Three pivots on each model engine join a flat brass connecting rod to a crank or lever, which makes 3,000 a year. The rod's eye is 5.6 mm outside with a 4 mm hole, cut from 2.28 mm sheet that varies a little in thickness. An M2.5 pan screw with a 5 mm head goes through the pivot into the lever, with a 6 mm washer, 0.5 mm thick, between lever and rod. The screw has to be fully tight while the rod still turns freely. Loads are about 3 N, reversing at up to 1,500 rpm, with occasional oil.

If the screw clamped the rod itself, the joint would either bind or work loose. The bush takes the clamping instead: its 2.58 mm body is 0.3 mm longer than the sheet is thick, so the rod keeps end play even when the sheet comes thick.

The body is 3.96 mm across, 0.04 mm under the eye's hole. A 2.6 mm hole passes the M2.5 screw and leaves a wall of 0.68 mm to carry the clamp force.

A 5.4 mm flange, 1.2 mm thick, keeps the rod on. It overlaps the eye's hole by 0.7 mm all round and gives the 5 mm screw head a full seat. The washer does the same job behind.

Stainless 303 turns easily, needs no plating and runs well against brass. Bore, body and flange come off the lathe in one chucking, so the bearing surface is true to the screw.

The model, in FreeCAD:

```python
"""Pivot bush."""

import FreeCAD as App
import Part
from FreeCAD import Vector

THIN_PLATE = 2.28
EYE_HOLE = 4
BUSH_FLANGE_D, BUSH_FLANGE_W, BUSH_HOLE = 5.4, 1.2, 2.6
RUN = 0.04
SHEET_FLOAT = 0.15
BUSH_L = THIN_PLATE + 2 * SHEET_FLOAT

d, top = EYE_HOLE - RUN, BUSH_L + BUSH_FLANGE_W

sleeve = Part.makeCylinder(d / 2, BUSH_L)
flange = Part.makeCylinder(BUSH_FLANGE_D / 2, top - BUSH_L, Vector(0, 0, BUSH_L))
bore = Part.makeCylinder(BUSH_HOLE / 2, top + 2, Vector(0, 0, -1))

result = sleeve.fuse(flange).cut(bore).removeSplitter()
Part.show(result)
```
